In a robot's wrist, a belt pulley drives a gear through the middle of a hollow reducer, and this part joins the two. From the gear's free end, the gear (bore 11.97 mm) fills 0 to 12 mm, a 12 mm bore bearing 12 to 17, a lip seal for a 14 mm shaft 18.7 to 21.7, an 8 mm bore bearing (16 mm outside, sealed) 74 to 79, and the pulley (8 mm bore, one M4 set screw at 87) 80.5 to 93.5. Between 67 and 74 mm it passes a 13.5 mm hole. It carries 0.96 N m at peak and runs at up to 5,300 rpm; allow 150 N of belt pull. Grease lies on the gear's side only. Yearly: 1,500.

Diameters step down from the seal toward the pulley, so the shaft slides in from the gear's side, small end first. The 14 mm seal land also makes the shoulder for the larger bearing. Behind it the shaft is 11 mm, which clears the 13.5 mm hole by 1.25 mm all round. The outer bearing's inner ring is only about 10 mm across, though: a full 11 mm shoulder would reach some 0.5 mm over the seal and could rub it. So the last millimetre ahead of the seat, from 73 to 74, is turned down to 9.8 mm, and bears on the ring alone.

Strength is easy. The belt's 150 N acts 10.5 mm from the middle of the outer bearing, and on 7.5 mm left beside the flat that bends with 38 MPa. Wear matters more: the lip rubs at π×0.014×5,300/60 = 3.9 m/s.

I turn the shaft from quenched and tempered 42CrMo4, harden the land, and grind land and seats. The 12.01 mm seat presses into gear and bearing, and the 8.005 mm seat into the outer bearing. A flat 0.5 mm deep over the last 13 mm takes the set screw, so its burr can't jam the pulley.

The part in build123d (millimetres):

```python
"""Twist shaft."""

import math
from collections import namedtuple
from build123d import *

FLANGE_X = 118
FIT = 0.04  # comes off a spigot
TIGHT = 0.04  # of a pressed hub
SNUG = 0.01  # of a bearing's ring or a dowel
LEAD = 0.5  # lead-in chamfer
CLEARANCE = {3: 3.4, 4: 4.5, 5: 5.5, 6: 6.6, 8: 9, 10: 11, 16: 18}
SHAFT_FLAT = 0.5  # under a set screw
Motor = namedtuple("Motor", "watts torque brake_torque square pcd screw pilot pilot_h flange stator brake cap length shaft shaft_l key grams top_rpm")
MOTORS = {
    "J1": Motor(1000, 3.2, 8, 100, 115, 8, 95, 3, 10, 105, 140, 70, 175, 19, 55, 6, 4600, 5000),
    "J2": Motor(1200, 5.7, 14, 130, 145, 8, 110, 6, 12, 100, 140, 76, 188, 22, 55, 6, 8200, 5000),
    "J3": Motor(750, 2.4, 3.8, 80, 90, 5, 70, 3, 8, 85, 120, 68, 145, 19, 35, 6, 3100, 5000),
    "J4": Motor(200, 0.64, 1.6, 60, 70, 4, 50, 3, 6, 45, 68, 46, 84, 11, 20, 0, 1100, 6000),
    "J5": Motor(150, 0.48, 0.5, 40, 46, 3, 30, 3, 6, 74, 106, 36, 128, 8, 20, 0, 800, 6000),
    "Wrist": Motor(100, 0.32, 0.38, 40, 46, 3, 30, 3, 6, 62, 94, 36, 116, 8, 20, 0, 700, 6000),
}
Reducer = namedtuple("Reducer", "ratio rated peak od flange pcd count screw body spigot top out_d out out_pcd out_count out_screw bore grams")
REDUCERS = {
    "J1": Reducer(32.5, 490, 1225, 222, 22, 204, 10, 8, 186, 10, 64, 150, 72, 128, 9, 10, 56, 14600),
    "J2": Reducer(121, 600, 1500, 184, 20, 168, 12, 8, 152, 22, 42, 134, 48, 114, 9, 10, 40, 8900),
    "J3": Reducer(126, 245, 612, 134, 16, 122, 12, 6, 110, 18, 42, 96, 48, 80, 9, 8, 34, 3800),
    "J4": Reducer(50, 76, 216, 140, 11, 127, 12, 5, 114, 28, 26, 96, 37, 76, 8, 6, 48, 3600),
    "J5": Reducer(80, 22, 43, 84, 7, 74, 8, 3, 64, 22, 13, 54, 16, 40, 8, 4, 19, 800),
}
Input = namedtuple("Input", "d face pilot pcd screw")  # the hollow input's end, below the seat
INPUTS = {"J1": Input(90, 18, 66, 78, 5), "J4": Input(84, 38, 84, 72, 4), "J5": Input(32, 29, 32, 25.5, 3)}
HYPOID_SHIM = 0.2
DECK_TOP = 126
SLEEVE_D, SLEEVE_BORE, SLEEVE_END, DECK_BORE = 50, 42, 108, 52  # the sleeve turns with the turret and its cables, and the seal in the deck runs on its lower end
SLEEVE_HEAD, SLEEVE_NECK, SLEEVE_MOUTH, SLEEVE_FLARE, SLEEVE_LEDGE = (72, 8), 59, 46, 6, 204
GUARD_D, GUARD_T, GUARD_PCD, GUARD_BORE, GUARD_H, GUARD_FLARE, GUARD_SPIGOT = 78, 6, 70, 41, 13, 9, 2  # keeps the standing cables off the sleeve's end
HUMP_TOP = 246
GEAR_ROOM_TOP = 234
J1_MODULE = 1.5
J1_PINION = 26
J1_WHEEL = 96
J1_FACE = 14
J1_WEB, PINION_L, PINION_HUB, END_WASHER = 8, 53, 34, (24, 3)
STOP_D = 22
STOP_L = 30
STOP_SPIGOT = 6
STOP_LIP = (25, 3)
PAD_L = 53
ELBOW_BACK = 66
J4_PULLEY = 40
BELT_PITCH = 5
BELT_PLD = 0.57
PULLEY_L = 13
ROLL_PULLEY_L = 42
ROLL_PULLEY_NECK = 56
BACK_COVER_H = 26
LINER_D, LINER_BORE, LINER_FLANGE, LINER_T, LINER_END = 46, 41, 68, 4, 172
LINER_L, LINER_SEAL = LINER_END - ELBOW_BACK + BACK_COVER_H + 2, (45, 55, 4)  # the seal sits in the forearm's root and keeps dust from the roll reducer and its belt
WRIST_DRIVES = {"J5": (28, 168, -109), "J6": (16, 178, -123.5)}  # teeth of both pulleys, of the belt, motor face
WRIST_MODULE = 1
WRIST_TEETH = 34
WRIST_FACE = 8
BOSS_D = 42
BOSS_Y = -76
TWIST_D = 110
TWIST_FRONT = 101
RETAINER_T = 6
RETAINER_RIM = 1
J6_BEARING, J6_SEAL, BORE_SEAL, J1_SEAL = (60, 90, 13), (70, 80, 5), (43, 53, 4), (SLEEVE_D, 62, 7)
SHAFT_SEAL, SEAL_LAND = (14, 20, 3), (17, 22.5)  # keeps the gears' grease from the belts; where it runs on the twist shaft
B6801 = (12, 21, 5)
B688 = (8, 16, 5)
B688_STEP = (9.8, 1)  # diameter and length of the shoulder that meets its inner ring, clear of the seal
B7001 = (12, 28, 8)
TAIL_BEARING_Y = -74
GEAR_BORE = B6801[0] + SNUG - TIGHT
TWIST_SHAFT_L, TWIST_FLAT_L = 94, 13
FLANGE_D = 88
FLANGE_T = 10
FLANGE_BORE = 45
CLEAR_BORE = 40
JOURNAL_X = 84
CABLE_BUSH_L = 67
BORE_SEAL_X = 111
CLAMP_X = (190, 248)
BODY_D, BODY_X, CORE_D = 44, (143, 330), 28
NECK_X0 = 300
NECK_PLUG_D = 14
NOZZLE_D = 23
NOZZLE_L = 74
HOLDER_L = 56
HOLDER_THREAD, NOZZLE_THREAD, FINE, INSULATOR_L = 12, 20, 1, 18  # the holder screws into the neck, the insulator on the holder, and the nozzle on the insulator
HOLDER_TAIL = 12
HOLDER_COLLAR = (16, 6)
RUN_OUT = 3.5  # their mouths are bored free this far
FEED_ROLL_D = 40
FEED_SHAFT_D = 10
HUB_D = 20
HUB_FLANGE = 38
HUB_Y = (-8, 6, 16)
OUTLET_NOSE = -38
OUTLET_END = 37
INLET_NOSE = 38
STUB_D = 10


def cut(*tools):
    add(list(tools), mode=Mode.SUBTRACT)


def block(xs, ys, zs):
    return Solid.make_box(*(abs(b - a) for a, b in (xs, ys, zs)), Plane((min(xs), min(ys), min(zs))))


def turned(profile, at=Location()):
    """A body of revolution from (diameter, z) or (diameter, z, corner radius)."""
    with BuildPart() as body:
        with BuildSketch(Plane.XZ) as half:
            Polygon(*[(d / 2, z) for d, z, *_ in profile], align=None)
            for d, z, radius in (p for p in profile if len(p) > 2):
                fillet(half.vertices().sort_by_distance((d / 2, z))[0], radius)
        revolve(half.sketch, Axis.Z)
    return at * body.solid()


def pitch_r(teeth):
    return teeth * BELT_PITCH / (2 * math.pi)


def pulley_d(teeth):
    return 2 * (pitch_r(teeth) - BELT_PLD)


def stop_pin(length):
    """Its spigot lies below z = 0, and the lip keeps its buffer on."""
    lip, t = STOP_LIP
    return [(CLEARANCE[10], -STOP_SPIGOT), (STOP_D - 1, -STOP_SPIGOT), (STOP_D - FIT, 0.5 - STOP_SPIGOT), (STOP_D - FIT, length - t), (lip, length - t), (lip, length - 0.5), (lip - 1, length),
            (17, length), (17, length - 10), (CLEARANCE[10], length - 10)]


SLEEVE_SHOULDER = GEAR_ROOM_TOP + SLEEVE_HEAD[1]
PROFILES = {
    "Swivel sleeve": [(SLEEVE_BORE + 1, SLEEVE_END), (SLEEVE_D - 3, SLEEVE_END), (SLEEVE_D - FIT, SLEEVE_END + 4), (SLEEVE_D - FIT, DECK_TOP + 2), (SLEEVE_D + 2, DECK_TOP + 4), (SLEEVE_D + 2, GEAR_ROOM_TOP),
                      (SLEEVE_HEAD[0] + 2 * TIGHT, GEAR_ROOM_TOP), (SLEEVE_HEAD[0] + 2 * TIGHT, SLEEVE_SHOULDER - LEAD), (SLEEVE_HEAD[0] - 1, SLEEVE_SHOULDER), (SLEEVE_NECK, SLEEVE_SHOULDER), (SLEEVE_NECK, HUMP_TOP + 1),
                      (SLEEVE_MOUTH, HUMP_TOP + 1, SLEEVE_FLARE), (SLEEVE_MOUTH, SLEEVE_LEDGE), (SLEEVE_BORE + 1, SLEEVE_LEDGE), (SLEEVE_BORE, SLEEVE_LEDGE - LEAD), (SLEEVE_BORE, SLEEVE_END + LEAD)],
    "Cable guard": [(GUARD_BORE, -GUARD_H, GUARD_FLARE), (GUARD_PCD - 9, -GUARD_H), (GUARD_PCD - 9, -GUARD_T), (GUARD_D - 1, -GUARD_T), (GUARD_D, 0.5 - GUARD_T), (GUARD_D, 0), (J1_SEAL[1] - 0.2, 0),
                    (J1_SEAL[1] - 0.2, GUARD_SPIGOT - 1), (J1_SEAL[1] - 1.2, GUARD_SPIGOT - 0.5), (DECK_BORE, GUARD_SPIGOT - 0.5), (DECK_BORE, -3), (GUARD_BORE + 1, -3), (GUARD_BORE, -3.5)],
    "Roll liner": [(LINER_BORE + 3, -LINER_T), (LINER_FLANGE - 1, -LINER_T), (LINER_FLANGE, 0.5 - LINER_T), (LINER_FLANGE, 0), (LINER_D - 0.1, 0), (LINER_D - 0.1, LINER_L - 14), (LINER_SEAL[0] - FIT, LINER_L - 12),
                   (LINER_SEAL[0] - FIT, LINER_L - 2.5), (LINER_SEAL[0] - 1.5, LINER_L), (LINER_BORE + 1, LINER_L), (LINER_BORE, LINER_L - 0.5), (LINER_BORE, 1.5 - LINER_T)],
    "Cable bush": [(CLEAR_BORE + 4, -4), (55, -4), (56, -3.5), (56, 0), (48 + 2 * TIGHT, 0), (48 + 2 * TIGHT, 4), (FLANGE_BORE - 0.6, 6), (FLANGE_BORE - 0.6, CABLE_BUSH_L - 12),
                   (BORE_SEAL[0], CABLE_BUSH_L - 10), (BORE_SEAL[0], CABLE_BUSH_L - 1), (BORE_SEAL[0] - 0.8, CABLE_BUSH_L), (CLEAR_BORE + 1, CABLE_BUSH_L), (CLEAR_BORE, CABLE_BUSH_L - 0.5), (CLEAR_BORE, -2)],
    "Stop bush": stop_pin(STOP_L),
    "Stop post": stop_pin(PAD_L),
    "Centre gear": [(INPUTS["J1"].pilot + 1, 0), (J1_MODULE * (J1_WHEEL + 2), 0), (J1_MODULE * (J1_WHEEL + 2), J1_FACE), (122, J1_FACE), (120, J1_WEB), (INPUTS["J1"].pilot, J1_WEB), (INPUTS["J1"].pilot, 0.5)],
    "Swivel pinion": [(MOTORS["J1"].shaft + 1, 0), (PINION_HUB - 1, 0), (PINION_HUB, 0.5), (PINION_HUB, PINION_L - J1_FACE - 3), (J1_MODULE * (J1_PINION + 2), PINION_L - J1_FACE - 3),
                      (J1_MODULE * (J1_PINION + 2), PINION_L), (END_WASHER[0] + 1, PINION_L), (END_WASHER[0] + 1, PINION_L - 5.5), (MOTORS["J1"].shaft, PINION_L - 5.5), (MOTORS["J1"].shaft, 0.5)],
    "Roll pulley": [(INPUTS["J4"].pilot + 1, -2), (INPUTS["J4"].pilot + 7, -2), (INPUTS["J4"].pilot + 7, 6), (ROLL_PULLEY_NECK, 6), (ROLL_PULLEY_NECK, ROLL_PULLEY_L - PULLEY_L),
                    (pulley_d(J4_PULLEY), ROLL_PULLEY_L - PULLEY_L), (pulley_d(J4_PULLEY), ROLL_PULLEY_L), (REDUCERS["J4"].bore, ROLL_PULLEY_L), (REDUCERS["J4"].bore, 0), (INPUTS["J4"].pilot, 0), (INPUTS["J4"].pilot, -1.5)],
    "Bend pulley": [(INPUTS["J5"].pilot + 1, -2), (pulley_d(WRIST_DRIVES["J5"][0]), -2), (pulley_d(WRIST_DRIVES["J5"][0]), 12), (B688[1] + 1, 12), (B688[1] - SNUG, 11.5), (B688[1] - SNUG, 12 - B688[2]), (13.5, 12 - B688[2]),
                    (13.5, 0), (INPUTS["J5"].pilot, 0), (INPUTS["J5"].pilot, -1.5)],
    "Twist shaft": [(0, 0), (11, 0), (B6801[0] + SNUG, 0.5), (B6801[0] + SNUG, SEAL_LAND[0]), (SHAFT_SEAL[0], SEAL_LAND[0]), (SHAFT_SEAL[0], SEAL_LAND[1]), (11, SEAL_LAND[1] + 4), (11, 74 - B688_STEP[1]), (B688_STEP[0], 74 - B688_STEP[1]), (B688_STEP[0], 74),
                    (B688[0] + SNUG / 2, 74), (B688[0] + SNUG / 2, TWIST_SHAFT_L - 0.5), (7, TWIST_SHAFT_L), (0, TWIST_SHAFT_L)],
    "Wrist gear": [(B6801[0] + 1, 0), (14.5, 0), (14.5, 1), (WRIST_MODULE * (WRIST_TEETH + 2), 1), (WRIST_MODULE * (WRIST_TEETH + 2), 1 + WRIST_FACE), (14.5, 1 + WRIST_FACE), (14.5, 12), (GEAR_BORE, 12), (GEAR_BORE, 0.5)],
    "Idler gear": [(13.5, 0), (WRIST_MODULE * (WRIST_TEETH + 2), 0), (WRIST_MODULE * (WRIST_TEETH + 2), WRIST_FACE), (B688[1] + 1, WRIST_FACE), (B688[1] - SNUG, WRIST_FACE - 0.5), (B688[1] - SNUG, 1.5), (13.5, 1.5)],
    "Pinion cap": [(0, -5), (20, -5), (22, -3), (BOSS_D - 3, -3), (BOSS_D - 1, -2), (BOSS_D - 1, 0), (B7001[1] - FIT, 0), (B7001[1] - FIT, 1.3), (B7001[1] - 1, TAIL_BEARING_Y - BOSS_Y - HYPOID_SHIM),
                   (23, TAIL_BEARING_Y - BOSS_Y - HYPOID_SHIM), (23, 0.3), (0, 0.3)],
    "Bearing retainer": [(78, 0), (J6_BEARING[1] + FIT, 0), (J6_BEARING[1] + FIT, 0.3 - RETAINER_RIM), (J6_BEARING[1] + 0.6, -RETAINER_RIM), (TWIST_D - 1, -RETAINER_RIM), (TWIST_D, 0.5 - RETAINER_RIM),
                         (TWIST_D, RETAINER_T - 0.5), (TWIST_D - 1, RETAINER_T), (J6_SEAL[1] + 1, RETAINER_T), (J6_SEAL[1], RETAINER_T - 0.5),
                         (J6_SEAL[1], RETAINER_T - J6_SEAL[2]), (78, RETAINER_T - J6_SEAL[2])],
    "Tool flange": [(FLANGE_BORE + 1, JOURNAL_X + 0.5), (J6_BEARING[0] - 1, JOURNAL_X + 0.5), (J6_BEARING[0] - 0.01, JOURNAL_X + 1), (J6_BEARING[0] - 0.01, TWIST_FRONT), (J6_SEAL[0] - 1, TWIST_FRONT), (J6_SEAL[0], TWIST_FRONT + 1),
                    (J6_SEAL[0], FLANGE_X - FLANGE_T), (FLANGE_D - FIT, FLANGE_X - FLANGE_T), (FLANGE_D - FIT, FLANGE_X - 0.5), (FLANGE_D - 1, FLANGE_X), (BORE_SEAL[1] + 1, FLANGE_X),
                    (BORE_SEAL[1], FLANGE_X - 1), (BORE_SEAL[1], BORE_SEAL_X), (FLANGE_BORE, BORE_SEAL_X), (FLANGE_BORE, JOURNAL_X + 1)],
    "Torch body": [(CORE_D + 1, BODY_X[0]), (BODY_D - 4, BODY_X[0]), (BODY_D - FIT, BODY_X[0] + 2), (BODY_D - FIT, CLAMP_X[1] + 1), (54, CLAMP_X[1] + 1), (54, 260), (50, 264), (43, BODY_X[1] - 3), (39, BODY_X[1]),
                   (CORE_D, BODY_X[1]), (CORE_D, BODY_X[0] + 0.5)],
    "Torch core": [(10, BODY_X[0]), (CORE_D - 1, BODY_X[0]), (CORE_D + 0.1, BODY_X[0] + 1), (CORE_D + 0.1, BODY_X[1] - 3), (CORE_D - 1, BODY_X[1] - 2), (NECK_PLUG_D + 1, BODY_X[1] - 2), (NECK_PLUG_D, BODY_X[1] - 2.5),
                   (NECK_PLUG_D, NECK_X0 - 0.5), (10, NECK_X0 - 0.5)],
    "Tip holder": [(5, -HOLDER_TAIL), (HOLDER_THREAD - 1.4, -HOLDER_TAIL), (HOLDER_THREAD, 0.7 - HOLDER_TAIL), (HOLDER_THREAD, 0), (HOLDER_COLLAR[0], 0), HOLDER_COLLAR, (HOLDER_THREAD, HOLDER_COLLAR[1]),
                   (HOLDER_THREAD, HOLDER_COLLAR[1] + INSULATOR_L), (10.5, HOLDER_COLLAR[1] + INSULATOR_L + 1), (10.5, HOLDER_L - 10.5), (9.5, HOLDER_L - 10), (5, HOLDER_L - 10)],
    "Gas nozzle": [(NOZZLE_THREAD - FINE, RUN_OUT), (NOZZLE_THREAD + 0.2, RUN_OUT), (NOZZLE_THREAD + 0.2, 0), (NOZZLE_D, 0), (NOZZLE_D, NOZZLE_L - 14), (18.5, NOZZLE_L),
                   (15.5, NOZZLE_L), (15.5, NOZZLE_L - 6), (NOZZLE_THREAD - FINE, NOZZLE_L - 20)],
    "Feed roll": [(HUB_D + 1, -6), (FEED_ROLL_D - 1, -6), (FEED_ROLL_D, -5.5), (FEED_ROLL_D, 5.5), (FEED_ROLL_D - 1, 6), (HUB_D + 1, 6), (HUB_D, 5.5), (HUB_D, -5.5)],
    "Roll hub": [(FEED_SHAFT_D, HUB_Y[0]), (HUB_D - 1, HUB_Y[0]), (HUB_D - FIT, HUB_Y[0] + 0.5), (HUB_D - FIT, HUB_Y[1]), (HUB_FLANGE, HUB_Y[1]), (HUB_FLANGE, HUB_Y[2]), (FEED_SHAFT_D + 1, HUB_Y[2]), (FEED_SHAFT_D, HUB_Y[2] - 0.5)],
    "Wire outlet": [(5, OUTLET_NOSE), (STUB_D - 1.2, OUTLET_NOSE), (STUB_D - FIT, OUTLET_NOSE + 0.6), (STUB_D - FIT, 0), (33, 0), (34, 0.5), (34, 24), (26, 28), (26, OUTLET_END - 1), (25, OUTLET_END), (5, OUTLET_END)],
    "Wire inlet": [(5, -28), (17, -28), (18, -27.5), (18, 0), (STUB_D - FIT, 0), (STUB_D - FIT, INLET_NOSE - 0.5), (STUB_D - 1, INLET_NOSE), (5, INLET_NOSE)],
}


def set_screw_flat(shaft, z0, z1):
    return block((shaft / 2 - SHAFT_FLAT, shaft), (-shaft, shaft), (z0, z1))


with BuildPart() as shaft:
    add(turned(PROFILES["Twist shaft"]))
    cut(set_screw_flat(B688[0], TWIST_SHAFT_L - TWIST_FLAT_L, TWIST_SHAFT_L + 1))

result = shaft.part
```
